- Carries one pole's two live contacts off an earthed panel; 1000 V, indoors. 15,000 a year.
- Datum: panel plane, mid-height, mid-width.
- Two copper bars, 50 wide, lie on the front face 56 out, from 18 up and 18 down outwards past the ends. Each has four M6 screws, at 32.5 and 62.5 up or down, 17 either side. An M16 terminal bolt is tightened in each, 131 up or down.
- A tenon 48 × 6 stands 3 behind each bar, centred 47.5 up or down. Its middle has a rivet head 12 × 9, 2 high.
- Neighbours clamp the side faces, 60 apart, over 25 × 32 areas centred 86 up and down, 31 out. Four 8 mm insulating sleeves, each round an earthed M6 tie rod, pass through there, 24 and 38 out.
- An earthed M10 nut and bolt may reach 16 into either side at mid-height, 33 out.
- Screws pull up to 950 N. Each contact takes 240 N sideways, 50 in front of the face.
- Creepage from bars to earthed steel beside the side faces: 20 minimum.
- That steel is a plate beside each outer pole, 16 to 46 out and 97 up and down. An insulating barrier 2 thick, 14 to 60 out and 100 up and down, lies between it and the side face, notched 22 wide round the earth nut.

The part must insulate, hold threads and stay rigid under clamping, so I compression mould it in glass-filled polyester (BMC) over eight brass inserts.

A solid block 198 × 46 × 60 would be far too thick to mould evenly. Two slides core it from the sides, leaving an 8 mm middle web. Ribs 16 wide bury the inserts, which are blind, hexagonal against turning and grooved against the 950 N pull.

Grooves 6.2 wide and 3.5 deep take the tenons, so the contacts stay in line and terminal torque doesn't rest on the screws alone. Wider pockets clear the rivet heads.

The waist is open to each side, 29 wide, and clears the earth nut. Sleeve holes start at 8.3 in the middle and widen outwards with the core draft.

Under each bar, the shoulder has a relief 4 long and 2 deep. It lengthens the surface path to the earthed steel without making the block taller.

The model, in CadQuery:

```python
"""Insulator. x runs up from mid-height, y out from the panel and z across from mid-width."""

import math
import cadquery as cq

BOTH = (-1, 1)
DRAFT = 1
BLOCK_W, BLOCK_BACK, BLOCK_FRONT, BLOCK_UP, BLOCK_R = 60, 10, 56, 79, 1.5
END_UP, END_BACK, END_FRONT = 99, 14, 49
RELIEF_L, RELIEF_GAP = 4, 2  # in the shoulder under each bar
POCKET_UP, POCKET_OUT, POCKET_R = (19, 74), (13.5, 49), 2.5
WEB, RIB_W, RIB_H, RIB_END = 8, 16, 9, 25  # middle web, and ribs that bury the inserts
INSERTS = {6: (9, 13), 8: (12, 20)}  # blind brass inserts by thread: across flats and long
NOTCH_R, SHAFT_OUT, WEB_HOLE = 14.5, 33, 18
ROD_UP = 86
ROD_MID = 31
ROD_GAP = 14
ROD_OUTS = [ROD_MID + s * ROD_GAP / 2 for s in BOTH]
RODS = [(s * ROD_UP, out) for s in BOTH for out in ROD_OUTS]
SLEEVE_HOLE = 8.3
BAR_W = 50
TONGUE_UP = 47.5
TONGUE_T = 6
TENON_L = 48
KEY_H, KEY_PLAY = 3, 0.2  # the tenon stands out behind the bar and keys into the insulator
RIVET_L, RIVET_W, RIVET_H = 12, 9, 2  # the rivet head on the tenon's middle
SCREWS = [(TONGUE_UP + a * 15, b * 17) for a in BOTH for b in BOTH]
INSERT_SEATS = [(s * up, x) for s in BOTH for up, x in SCREWS]  # on the front face


def rounded_rect(length, width, radius):
    return cq.Sketch().rect(length, width).vertices().fillet(radius)


def front_face():
    """The front of the insulator, looking into it."""
    return cq.Workplane("XZ", origin=(0, BLOCK_FRONT, 0))


def insulator_block():
    """The insulator's outside, with draft both ways from the front of its ends."""
    def lean(up, out):
        return up - abs(out - END_FRONT) * math.tan(math.radians(DRAFT)), out
    half = [lean(BLOCK_UP, BLOCK_BACK), lean(BLOCK_UP, END_BACK), lean(END_UP, END_BACK),
            (END_UP, END_FRONT), (BLOCK_UP, END_FRONT), lean(BLOCK_UP, BLOCK_FRONT)]
    return (
        cq.Workplane("XY", origin=(0, 0, -BLOCK_W / 2))
        .polyline(half + [(-up, out) for up, out in reversed(half)])
        .close()
        .extrude(BLOCK_W)
        .edges("|Z")
        .filter(lambda e: abs(e.Center().x) < END_UP - 0.1)
        .fillet(BLOCK_R)
    )


def insulator_cores():
    """What is open to one side: two pockets, the waist and the tie rod holes."""
    face = cq.Workplane("XY", origin=(0, 0, BLOCK_W / 2))
    depth = (BLOCK_W - WEB) / 2
    pockets = (
        face.pushPoints([(s * sum(POCKET_UP) / 2, sum(POCKET_OUT) / 2) for s in BOTH])
        .placeSketch(rounded_rect(POCKET_UP[1] - POCKET_UP[0], POCKET_OUT[1] - POCKET_OUT[0], POCKET_R))
        .extrude(-depth, taper=DRAFT / 2)
    )
    waist = (
        face.pushPoints([(0, SHAFT_OUT / 2)])
        .slot2D(SHAFT_OUT + 2 * NOTCH_R, 2 * NOTCH_R, 90)
        .extrude(-depth, taper=DRAFT / 2)
    )
    ribs = (
        cq.Workplane("XY")
        .pushPoints([(s * up, POCKET_OUT[1]) for s in BOTH for up, x in SCREWS if x > 0])
        .placeSketch(rounded_rect(RIB_W, 2 * RIB_H, 2 * BLOCK_R))
        .extrude(RIB_END, taper=DRAFT / 2)
    )
    cores = pockets.union(waist).cut(ribs)
    for spots, d in ((RODS, SLEEVE_HOLE), ([(0, SHAFT_OUT)], WEB_HOLE)):
        holes = cq.Workplane("XY").pushPoints(spots).circle(d / 2).extrude(BLOCK_W / 2, taper=-DRAFT / 2)
        cores = cores.union(holes)
    return cores


def insert_body(d):
    """An insert's outside: a hexagon against turning, with a groove against pulling out."""
    flats, length = INSERTS[d]
    corners = flats / math.cos(math.radians(30))
    body = cq.Workplane("XY").circle(flats / 2 - 0.6).extrude(length)
    for start in (0, 0.65 * length):
        hexagon = (
            cq.Workplane("XY", origin=(0, 0, start))
            .polygon(6, corners)
            .extrude(0.35 * length)
        )
        body = body.union(hexagon)
    return body


def insulator_body():
    cores = insulator_cores()
    seats = [(s * TONGUE_UP, 0) for s in BOTH]
    body = insulator_block().cut(cores).cut(cores.mirror("XY"))

    # keyways hold both tongues in line and take the torque of the terminal nuts
    keyways = (
        front_face()
        .pushPoints(seats)
        .placeSketch(rounded_rect(TENON_L + 3, TONGUE_T + KEY_PLAY, 1))
        .extrude(KEY_H + 0.5, taper=DRAFT / 2)
    )
    body = body.cut(keyways)
    rims = body.faces(">Y").val().innerWires()
    body = body.newObject([e for rim in rims for e in rim.Edges()]).chamfer(0.5)

    # room for the rivet heads
    rivet_room = (
        front_face()
        .pushPoints(seats)
        .placeSketch(rounded_rect(RIVET_L + 4, RIVET_W + 3, BLOCK_R))
        .extrude(RIVET_H + 0.5, taper=5)
    )

    # reliefs lengthen the creepage from the bars to the earthed frame
    reliefs = (
        front_face()
        .pushPoints([(s * BLOCK_UP, 0) for s in BOTH])
        .placeSketch(rounded_rect(2 * RELIEF_L, BAR_W + 2 * RELIEF_GAP, BLOCK_R))
        .extrude(RELIEF_GAP, taper=DRAFT)
    )
    return body.cut(rivet_room).cut(reliefs)


body, insert_solid = insulator_body(), insert_body(6).val()
inserts = front_face().pushPoints(INSERT_SEATS).eachpoint(lambda loc: insert_solid.moved(loc), True)

result = body.cut(inserts)
```
